The robot floods in use, so it needs lift high up to stay upright. This part gives at least 0.6 litres of it, under the lid. Measure x forward from the rear axle, y from the middle plane and z from the floor, in mm.

It rests on a sloping plate, at z 222 where x is 0 and at z 204.5 where x is 100. Cross ribs 14 high stand on the plate at x -6, 48 and 102, each 1.8 thick. Two posts, 7 across at the tip and 18 high, stand at x 22, y ±70 to hold the part. The lid's underside is at z 252 or higher. Side lugs limit the width to y ±115.

It pushes up with some 7 N in chlorinated water and mustn't soak it up. We need 20,000 a year.

The lift has to come from one block that fills the space between plate and lid, so its foot follows the plate's slope. It runs from x -3 to 90 and is 216 mm wide. That makes it 28 mm thick at the rear and 45 mm at the front, or about 0.72 litres.

Closed-cell foam, moulded to shape, takes up no water and needs no trimming. The sides lean 1° for release, and the upper edges are rounded by 3 mm.

The middle rib would hold the block off the plate, so a slot takes it: 3 mm wide at its top, 0.5 mm above the rib, and wider below. The end ribs stay clear of the block.

Two blind holes of 6.4 mm go over the 7 mm posts. The foam grips them by about 0.6 mm, which holds the block without screws while the lid is open. With the lid shut, the block can't rise off the posts.

The part in FreeCAD (millimetres):

```python
"""Top float."""

import math
import FreeCAD as App
import Part
from FreeCAD import Vector

DRAFT = 1
LEAST_DRAFT = 0.6
SHUT_OFF = 3.5
BULKHEAD_TOP = 196
PLATE_TOP = [(-44.55, 229.9), (112, 202.4), (262, 202.4), (266.5, BULKHEAD_TOP), (282.8, BULKHEAD_TOP)]
PLATE_RIBS = (-6, 48, 102)
PLATE_RIB_H = 14
TOP_FLOAT_X = (-3, 90)
TOP_FLOAT_W = 216
TOP_FLOAT_Z = 251
FLOAT_POST = (22, 70)


def tan(a):
    return math.tan(math.radians(a))


def height_on(line, x):
    (a, p), (b, q) = next((pair for pair in zip(line, line[1:]) if x <= pair[1][0]), line[-2:])
    return p + (q - p) * (x - a) / (b - a)


def oblong(length, width, radius, at, z):
    """A rectangle with round corners, as a wire at height z."""
    arcs = []
    for k, (i, j) in enumerate(((1, 1), (-1, 1), (-1, -1), (1, -1))):
        centre = Vector(at[0] + i * (length / 2 - radius), at[1] + j * (width / 2 - radius), z)
        arcs.append(Part.makeCircle(radius, centre, Vector(0, 0, 1), 90 * k, 90 * (k + 1)))
    edges = []
    for a, b in zip(arcs, arcs[1:] + arcs[:1]):
        edges += [a, Part.makeLine(a.valueAt(a.LastParameter), b.valueAt(b.FirstParameter))]
    return Part.Wire(edges)


def side_prism(points, half_width):
    """A side view in x and z, extruded to both sides of the middle."""
    corners = [Vector(x, -half_width, z) for x, z in points]
    face = Part.Face(Part.makePolygon(corners + corners[:1]))
    return face.extrude(Vector(0, 2 * half_width, 0))


def under_plate():
    """All that lies below the suction plate's top."""
    top = PLATE_TOP
    return side_prism([(-200, top[0][1]), *top, (400, top[-1][1]), (400, 100), (-200, 100)], 260)


def float_pockets():
    x = PLATE_RIBS[1]
    top = height_on(PLATE_TOP, x) + PLATE_RIB_H + 0.5
    low = 1.5 + (top - 200) * tan(SHUT_OFF)
    pockets = [side_prism([(x - 1.5, top), (x + 1.5, top), (x + low, 200), (x - low, 200)], TOP_FLOAT_W)]

    x, y = FLOAT_POST
    top = height_on(PLATE_TOP, x) + 19
    length = top - 200
    for side in (y, -y):
        pockets.append(Part.makeCone(6.4 / 2 + length * tan(LEAST_DRAFT), 6.4 / 2, length, Vector(x, side, 200)))
    return pockets


rear, front = TOP_FLOAT_X
middle = ((front + rear) / 2, 0)
spread = (TOP_FLOAT_Z - 200) * tan(DRAFT)
block = Part.makeLoft([
    oblong(front - rear + 2 * spread, TOP_FLOAT_W + 2 * spread, 8 + spread, middle, 200),
    oblong(front - rear, TOP_FLOAT_W, 8, middle, TOP_FLOAT_Z),
], True, True)
block = block.makeFillet(3, [e for e in block.Edges if e.CenterOfMass.z > TOP_FLOAT_Z - 0.01])
block = block.cut([under_plate(), *float_pockets()])

result = block.removeSplitter()
Part.show(result)
```
